A laboratory flask needs 2,000 slanted side necks a year, each taking a thermometer adapter, funnel or stopper with an ASTM E676 24/40 cone. From the mouth, the bore narrows from 24 mm to 20 mm over 40 mm, and the cone may touch nothing else. The neck ends on a raised lip of the flask, where the joint is permanent and tight. The lip's plane crosses the neck's axis 67 mm below the mouth and is tilted 35° from square, deeper on the outboard side. Its outline is cut from a cone widening downward by 10° a side, 36.5 mm outside on that axis, with a 2.5 mm wall; the lip expands by 3.3 millionths per kelvin. A clip needs a rim 30 to 38 mm across with a 1.5 mm ledge. Hands push sideways at the mouth with 20 N, and service includes vacuum, acetone and -80 to 250 °C.

Matching the lip's expansion and resisting acetone at these temperatures leads to borosilicate glass 3.3, fused on.

The push is light. At the thinnest section, 37 mm down, 20 N makes 0.75 N·m; with about 25.3 mm outside and 20.3 mm inside, that is 0.8 MPa. A 2.5 mm wall is therefore enough.

Socket and stem are tooled from one tube on the glass lathe, so the only seam is at the lip. The piece is annealed and its bore ground, and a diamond wheel then trims the foot at 35° to meet the lip.

The outside swells from 25 to 27 mm just before the taper ends, and only then does the bore open, through R10 curves. This order keeps the wall from thinning where socket becomes stem. The widening bore also leaves the cone's tip free. From there the stem flares at 10° a side to the lip's outline. The rim is 32 mm across with a ledge just over 1.8 mm.

CAD program (build123d, mm):

```python
"""Side socket."""

from math import cos, radians, tan
from build123d import *

WALL = 2.5  # of sphere and side stem
MOUTH_R = 24 / 2
GROUND_L = 40
TAPER = 1 / 10
LEAD_IN = 0.5
RUN_OUT_R = 10  # the bore curves away under the ground zone, so that a cone's tip hangs free
BEVEL_W, BEVEL_H = 1.5, 2  # tooled facet round the top of the bead
LEDGE = 1  # drop of the bead's underside, where a size 24 joint clip hooks
BEAD_ROUND = 1
SIDE_WALL, SIDE_BEAD_R, SIDE_BEAD_H = 2.5, 32 / 2, 7
STEM_R = 27 / 2  # at the end of the ground zone
STEP_L, STEP_BLEND = 37.5, 6  # the outside swells from socket to stem
EASE_FROM, EASE_TO = 42, 52  # the bore widens later and more gently
STEM_FLARE = 10  # degrees a side
STEM_L = 95  # of the untrimmed cone, to inside the bulb
SIDE_L, MITRE = 67, 35  # to the fused seam at the root, and its slant
THROAT_R = MOUTH_R - GROUND_L * TAPER / 2
SIDE_FOOT = Location((0, 0, -SIDE_L), (0, MITRE, 0))


def bore_r(depth):
    return MOUTH_R - depth * TAPER / 2


def stem_r(depth, inset=0):
    return STEM_R + (depth - GROUND_L) * tan(radians(STEM_FLARE)) - inset / cos(radians(STEM_FLARE))


def bead(radius, height, wall):
    corners = [(radius - BEVEL_W, 0), (radius, -BEVEL_H), (radius, LEDGE - height), (bore_r(height) + wall, -height)]
    return [(r, z, BEAD_ROUND) for r, z in corners]


LIP = (MOUTH_R + LEAD_IN, 0)
GROUND = [(bore_r(LEAD_IN), -LEAD_IN), (THROAT_R, -GROUND_L)]
SIDE_OUTSIDE = [*bead(SIDE_BEAD_R, SIDE_BEAD_H, SIDE_WALL), (bore_r(STEP_L) + SIDE_WALL, -STEP_L, STEP_BLEND),
                (STEM_R, -GROUND_L, STEP_BLEND), (stem_r(STEM_L), -STEM_L)]
SIDE_INSIDE = [(THROAT_R, -EASE_FROM, RUN_OUT_R), (stem_r(EASE_TO, WALL), -EASE_TO, RUN_OUT_R), (stem_r(STEM_L, WALL), -STEM_L)]


def socket(outside, inside):
    """A beaded socket round the ground bore, in one with its shank."""
    corners = [LIP, *outside, *inside[::-1], *GROUND[::-1]]
    with BuildPart(mode=Mode.PRIVATE) as part:
        with BuildSketch(Plane.XZ) as section:
            with BuildLine():
                Polyline([corner[:2] for corner in corners], close=True)
            make_face()
            for r, z, radius in (corner for corner in corners if len(corner) == 3):
                fillet(section.vertices().sort_by_distance((r, z))[0], radius)
        revolve(axis=Axis.Z)
    return part.part


with BuildPart() as side:
    add(socket(SIDE_OUTSIDE, SIDE_INSIDE))
    split(bisect_by=Plane(SIDE_FOOT), keep=Keep.TOP)

result = side.part
```
